This part rides up and down a slide and carries a milling head. Datum: the top plane of its four guide blocks, at the middle of their pattern.

- Blocks: centres 100 mm apart along the slide and 51 mm across; each has M3 threads, 20 x 25 mm, 4 mm deep.
- Channel round them: 86 mm wide inside; its front edges lie 10 mm in front of the datum.
- Lift screw: 16 mm, axis 1 mm behind the datum. Its nut is 24 mm wide and 32 mm high, with these four corners rounded to 4 mm, its front face 19 mm in front, with two M4 threads 18 mm apart.
- Head: plane 27 mm in front, M8 screws at 144 x 72 mm.
- Switch flag: two M4 screws 52 mm apart on the left side, seen from the front, centred 6 mm up and 18 mm in front.
- End stops 328 mm apart; travel 158 mm.
- Loads: 100 N sideways, 325 mm below the middle; lift up to 480 N.

Make 20 a year.

Guide blocks, nut and head must all sit true to one another, so I mill the part from one block of 6061. Aluminium keeps the lifted weight down.

The stops leave 328 - 158 = 170 mm for its length, and its ends serve as the stop faces. The rear is 84 mm wide and clears the channel by 1 mm each side. In front it widens to 96 mm. These wings are 16 mm thick and pass the channel's edges with 1 mm to spare.

A groove 18 mm wide and 9 mm deep clears the screw. The nut sits in a close pocket, whose ends take the lift force, behind an 8 mm wall for its two screws.

Sixteen M3 screws hold the blocks. Their heads are sunk 14.5 mm, so M3 x 16 screws reach 3.5 mm into the 4 mm threads and leave the front face flat. The M8 threads are 15 mm deep, nearly two diameters, because aluminium threads need the length.

The model, in CadQuery:

```python
"""Carriage. Its front face lies on z = 0, and x runs up the slide."""

import cadquery as cq

PITCH = {4: 0.7, 8: 1.25}
CLEARANCE = {3: 3.4, 4: 4.5}
COUNTERBORE = {3: 6.5, 4: 8}


def core(m):
    return m - PITCH[m]


def core_depth(m, depth):
    """How deep the drill's full diameter goes: two pitches past a blind thread."""
    return depth + 2 * PITCH[m]


def grid(xs, ys):
    return [(x, y) for x in xs for y in ys]


def both(v, about=0):
    return (about - v, about + v)


SLIDE_BACK = -139
SLIDE_FLOOR = 6
FLOOR_X = SLIDE_BACK + SLIDE_FLOOR
LIFT_RAIL_TOP, LIFT_RAIL_BOLTS = 16, (20, 25)  # miniature size 15
LIFT_RAIL_Y = 25.5
CARRIAGE_L, CARRIAGE_W, CARRIAGE_Z, CARRIAGE_FRONT, CARRIAGE_WING = 170, 96, 1307, -90, 16
CARRIAGE_T = CARRIAGE_FRONT - FLOOR_X - LIFT_RAIL_TOP
CARRIAGE_BACK_W, SCREW_GROOVE, RUNNER_GAP = 84, (18, 9), 100
LEAD_NUT, LEAD_NUT_WALL, LEAD_NUT_SCREWS = (32, 24, 33), 8, 18
NUT_POCKET = (LEAD_NUT[0] + 0.2, LEAD_NUT[1] + 0.4, 3.5)
RUNNER_SINK, BRACKET_BOLTS = 14.5, (144, 72)
STRIKER_SCREWS = 52
STRIKER_X, STRIKER_Z = -99, 1313
RUNNER_AT = grid(both(RUNNER_GAP / 2), both(LIFT_RAIL_Y))
RUNNER_SCREWS = [(x + a, y + b) for x, y in RUNNER_AT for a, b in grid(both(LIFT_RAIL_BOLTS[0] / 2), both(LIFT_RAIL_BOLTS[1] / 2))]
BRACKET_BOLT_AT = grid(both(BRACKET_BOLTS[0] / 2), both(BRACKET_BOLTS[1] / 2))
NUT_SINK = 4.5
STRIKER_SCREW_AT = grid(both(STRIKER_SCREWS / 2, STRIKER_Z - CARRIAGE_Z), [STRIKER_X - CARRIAGE_FRONT])

back = cq.Workplane("XY", origin=(0, 0, -CARRIAGE_T))
groove = back.rect(CARRIAGE_L, SCREW_GROOVE[0]).extrude(SCREW_GROOVE[1])
pocket = (
    back.rect(NUT_POCKET[0], NUT_POCKET[1])
    .extrude(CARRIAGE_T - LEAD_NUT_WALL)
    .edges("|Z")
    .fillet(NUT_POCKET[2])
)

carriage = (
    cq.Workplane("XY")
    .rect(CARRIAGE_L, CARRIAGE_W)
    .extrude(-CARRIAGE_WING)
    .union(cq.Workplane("XY").rect(CARRIAGE_L, CARRIAGE_BACK_W).extrude(-CARRIAGE_T))
    .cut(groove)
    .cut(pocket)
)

# runner screws, lead nut screws and bracket bolts, from the front
carriage = (
    carriage.faces(">Z").workplane(origin=(0, 0, 0))
    .pushPoints(RUNNER_SCREWS)
    .cboreHole(CLEARANCE[3], COUNTERBORE[3], RUNNER_SINK)
    .faces(">Z").workplane(origin=(0, 0, 0))
    .pushPoints([(x, 0) for x in both(LEAD_NUT_SCREWS / 2)])
    .cboreHole(CLEARANCE[4], COUNTERBORE[4], NUT_SINK)
    .faces(">Z").workplane(origin=(0, 0, 0))
    .pushPoints(BRACKET_BOLT_AT)
    .hole(8, 15)
    .faces(">Z").workplane(origin=(0, 0, 0))
    .pushPoints(BRACKET_BOLT_AT)
    .hole(core(8), core_depth(8, 15))
)

# striker screws, from the side
side = cq.Workplane("XZ", origin=(0, CARRIAGE_W / 2, 0)).pushPoints(STRIKER_SCREW_AT)
result = (
    carriage
    .cut(side.circle(4 / 2).extrude(8))
    .cut(side.circle(core(4) / 2).extrude(core_depth(4, 8)))
)
```
